An encoder with its own bearings rides on the end of a motor shaft. Design what keeps its body from turning without forcing those bearings.

Take the shaft's axis as centre. The encoder's front has a flat foot, 37 mm across, with two M2.5 threads at (0, ±15). Outside the foot its body, 48 mm across, stands back 1.5 mm. Two fixed posts, 7 mm across with M3 threads, end where your part's other face lies, at (±30, 0). A 12 mm hub passes through the middle, and the cover round it all is 70 mm inside.

When the motor warms up, the shaft moves the encoder about 0.1 mm along the axis. A fitter also wants to trim the encoder's angle by almost 3° either way before tightening the posts' screws. One per motor, 20,000 a year.

Stiff in rotation and soft along the axis means a thin flat sheet. I use hard 301 stainless strip, 0.3 mm thick, cut in a compound die in one stroke and left flat.

A ring from 40 to 50 mm in diameter does the bending. Two 8 mm tabs reach inward from it to the encoder's screws, and two 12 mm ears reach outward to the posts, a quarter turn away. Each quarter of the ring is then a free curved beam between tab and ear. Its inner edge lies outside the 37 mm foot, so it can flex over the step in the body. Corners where tabs and ears meet the ring are rounded by 1.5 to 2 mm, since the bending peaks there.

The ears end at 66.4 mm, inside the cover. Their slots are 6 x 3.4 mm, which lets an M3 screw shift 1.5 mm at a radius of 30: 2.9° each way.

The part in CadQuery (millimetres):

```python
"""Spring plate. Two tabs hold the encoder and two ears stand on the posts; the ring between them bends as the shaft grows.
The slots trim the last three degrees of the encoder's setting"""

import math
import cadquery as cq

POST_SPAN = 60
SPRING_SHEET = 0.3
SPRING_RING, SPRING_EAR, SPRING_TAB, SPRING_SLOT, SPRING_SCREW_SPAN = (40, 50), (66.4, 12), (23, 8), 6, 30
METRIC = {2: (0.4, 1.6, 2.4, 3.8, 2, 1.5), 2.5: (0.45, 2.05, 2.9, 4.5, 2.5, 2), 3: (0.5, 2.5, 3.4, 5.5, 3, 2.5),
          4: (0.7, 3.3, 4.5, 7, 4, 3), 6: (1, 5, 6.6, 10, 6, 5)}


def polar(radius, angle):
    return radius * math.cos(math.radians(angle)), radius * math.sin(math.radians(angle))


def circle_of(diameter, angles):
    return [polar(diameter / 2, a) for a in angles]


def clearance(d):
    return METRIC[d][2]


def from_axis(edge):
    return math.hypot(edge.Center().x, edge.Center().y)


POST_POINTS = circle_of(POST_SPAN, (0, 180))
SPRING_SCREW_POINTS = circle_of(SPRING_SCREW_SPAN, (90, 270))

tabs = (
    cq.Workplane("XY")
    .pushPoints(circle_of((SPRING_TAB[0] + SPRING_RING[1]) / 2, (90, 270)))
    .rect(SPRING_TAB[1], (SPRING_RING[1] - SPRING_TAB[0]) / 2)
    .extrude(SPRING_SHEET)
    .edges("|Z").fillet(2)
)
eye = (
    cq.Workplane("XY")
    .circle(SPRING_RING[0] / 2)
    .extrude(SPRING_SHEET)
    .cut(tabs)
    .edges("|Z")
    .filter(lambda e: abs(abs(e.Center().x) - SPRING_TAB[1] / 2) < 0.01 and from_axis(e) > SPRING_RING[0] / 2 - 0.01)
    .fillet(1.5)
)
ears = cq.Workplane("XY").rect(*SPRING_EAR).extrude(SPRING_SHEET).edges("|Z").fillet(3)

plate = (
    cq.Workplane("XY")
    .circle(SPRING_RING[1] / 2)
    .extrude(SPRING_SHEET)
    .union(ears)
    .edges("|Z")
    .filter(lambda e: abs(from_axis(e) - SPRING_RING[1] / 2) < 0.01)
    .fillet(2)
    .cut(eye)
    .faces(">Z").workplane(origin=(0, 0, 0))
    .pushPoints(SPRING_SCREW_POINTS)
    .hole(clearance(2.5))
    .pushPoints(POST_POINTS)
    .slot2D(SPRING_SLOT, clearance(3), 90)
    .cutThruAll()
)

result = plate
```
